An inductive sensor runs ahead of a vehicle's front wheel and looks down at a steel pipe on the floor. This part holds it on the end of an arm.

Take the sensor's axis as the datum, with y pointing rearward. The sensor is an M18 × 1 barrel, 60 long, standing upright. It is clamped by two nuts, 24 across flats and 4 thick, one above and one below. Its height must be adjustable by those nuts, with the sensing face about 42 mm below your part.

The arm is a flat bar on edge, 6.35 mm thick, on the centre line. Its foot comes down on your upper face from y = 21 to y = 41. Someone may step on the sensor: allow 200 N downward. The place is wet and muddy. We make 20 vehicles a year, with one sensor here on each.

This is a short cantilever with one hole, cut by laser from 6.35 mm S235, welded under the arm's foot and painted with it.

The hole is 18.5 mm, so the threaded barrel slides through and the two nuts set its height. Round it the lug is 36 mm wide, which seats the full 27.7 mm across the nuts' corners. The front corners have a 10 mm radius so that they do not catch on plants or hoses.

Behind the sensor the lug tapers to 14 mm and ends at y = 44, 3 mm past the arm's foot, which leaves room for the weld. The arm begins 21 mm from the axis, so the upper nut turns with 7 mm to spare.

A 200 N step gives 4.2 N m at the front of the foot. There the lug is 33 mm wide, and the stress is about 19 MPa.

The model, in build123d:

```python
"""Sensor lug. The sensor's axis is at the origin; x points rearward here, where the brief has y."""

from build123d import *

PLATE = 6.35
SENSOR_HOLE = 18.5
LUG_W = 36
LUG_ROOT = 14
SENSOR_LUG_REACH = 44
reach = SENSOR_LUG_REACH

half, root = LUG_W / 2, LUG_ROOT / 2
with BuildPart() as lug:
    with BuildSketch() as outline:
        Polygon((-half, -half), (half, -half), (reach, -root), (reach, root), (half, half), (-half, half), align=None)
        fillet(outline.vertices().group_by(Axis.X)[0], 10)
        Circle(SENSOR_HOLE / 2, mode=Mode.SUBTRACT)
    extrude(amount=PLATE)

result = lug.part
```
